Swivel stem for a mower's front caster. It also tells the controller when the nose is lifted, by dropping. Heights are from the top of the caster's fork, with the caster loaded.

1. The fork has a 7.75 mm hole, 15.5 mm deep, which must hold the stem for good.
2. Two plastic flanged bushes guide it. The lower one's flange faces down at 2.5 mm and carries the mower; the upper one's flange ends at 56 mm. Their 8 mm bores may close by 0.15 mm when pressed into their seats.
3. Lifted, the stem drops 15 mm and stops there.
4. It carries a ring magnet, 20 x 8 x 6 mm, with its lower face at 72 mm.
5. The wheel trails by 20 mm and can push up with 170 N.
6. It works in rain and mud, ungreased. 16,000 a year.

The stem turns and slides in plastic out in the rain, so I use stainless 304. At 16,000 a year it is headed from wire, with knurl and grooves rolled, and hardly any metal is wasted.

I make it 7.8 mm across: a bush that has closed by 0.15 mm still lets it drop. The trailing wheel bends it with 170 N × 20 mm = 3.4 N m, or 73 MPa, which 304 stands easily.

A collar 13 mm across and 2.5 mm high fills the space between fork and lower bush and takes the upward load. Below it, 14 mm goes into the fork and is knurled to grip.

Two grooves, 7 mm across, take retaining clips. The lower clip sits at 71 mm, 15 mm above the upper bush, so it is the stop for the drop. The magnet lies on it, and the second clip holds the magnet down.

The model, in build123d:

```python
"""Caster stem. Its origin is the top of the fork; the end below is knurled."""

from build123d import *

RIM = 144
CASTER_DROP = 15
FORK_TOP = 89
STEM_D, STEM_COLLAR_D, STEM_COLLAR, STEM_GRIP = 7.8, 13, 2.5, 14
STEM_CLIP, LIFT_MAGNET, STEM_GROOVE_D, STEM_GROOVE = RIM + 1 + CASTER_DROP, 6, 7, 0.95
STEM_GROOVES = [STEM_CLIP, STEM_CLIP + STEM_GROOVE + LIFT_MAGNET]
STEM_TOP = STEM_GROOVES[1] + 3.05
UP = (Align.CENTER, Align.CENTER, Align.MIN)


def cut(*shapes):
    add(shapes, mode=Mode.SUBTRACT)


def make_ring(bore, outside, high):
    with BuildPart() as ring:
        Cylinder(outside / 2, high, align=UP)
        if bore:
            Hole(bore / 2)
    return ring.part


with BuildPart() as stem:
    with Locations((0, 0, -STEM_GRIP)):
        Cylinder(STEM_D / 2, STEM_GRIP + STEM_TOP - FORK_TOP, align=UP)
    chamfer(stem.edges().filter_by(GeomType.CIRCLE), 0.6)
    Cylinder(STEM_COLLAR_D / 2, STEM_COLLAR, align=UP)
    cut(*[Pos(0, 0, z - FORK_TOP) * make_ring(STEM_GROOVE_D, 2 * STEM_D, STEM_GROOVE) for z in STEM_GROOVES])  # for clips DIN 6799 7

result = stem.part
```
